A holding magnet loses much of its pull if its steel disc touches on one edge only, so the disc needs a yielding seat between itself and the hood bracket above it. The disc is 40 mm in diameter and the bracket as wide; a 10 mm steel sleeve on their common axis passes through an 11 mm hole in the bracket, keeps the two faces 3.5 mm apart at most and takes the magnet's pull itself. The hood's hinge is 567 mm from the magnet and the bracket can be set 1.5 mm higher or lower, a hand may slam one disc down with 150 N, the place lies outside the hot hood, and 600 seats a year are wanted.

Setting the bracket 1.5 mm off its middle height tips the disc by 1.5 / 567 of its width, which would leave a gap of 40 x 1.5 / 567 = 0.1 mm at one edge. A rubber ring takes that up. It is cut from 4 mm NBR sheet, a plain flat shape that needs no mould.

In the 3.5 mm space the ring is squeezed by 0.5 mm. That holds the disc without rattle, and it is more than the tilt needs, so the rubber keeps touching all round.

The outside is 30 mm, inside the disc's edge, so the squeezed rubber doesn't bulge out. The 11 mm hole clears the sleeve. A slam of 150 N presses on π/4 x (30² - 11²) = 612 mm², or 0.25 MPa, which is light for rubber.

The part in CadQuery (millimetres):

```python
"""Armature pad. It lets the armature settle flat on its magnet."""

import cadquery as cq

CLEAR = {3: 3.4, 4: 4.5, 5: 5.5, 6: 6.6, 8: 9, 10: 11}
ARMATURE_PAD_D = 30
ARMATURE_PAD_T = 4
ARMATURE_SLEEVE_D = 10

d = ARMATURE_PAD_D
bore = CLEAR[ARMATURE_SLEEVE_D]
length = ARMATURE_PAD_T

result = cq.Workplane("XY").circle(d / 2).circle(bore / 2).extrude(length)
```
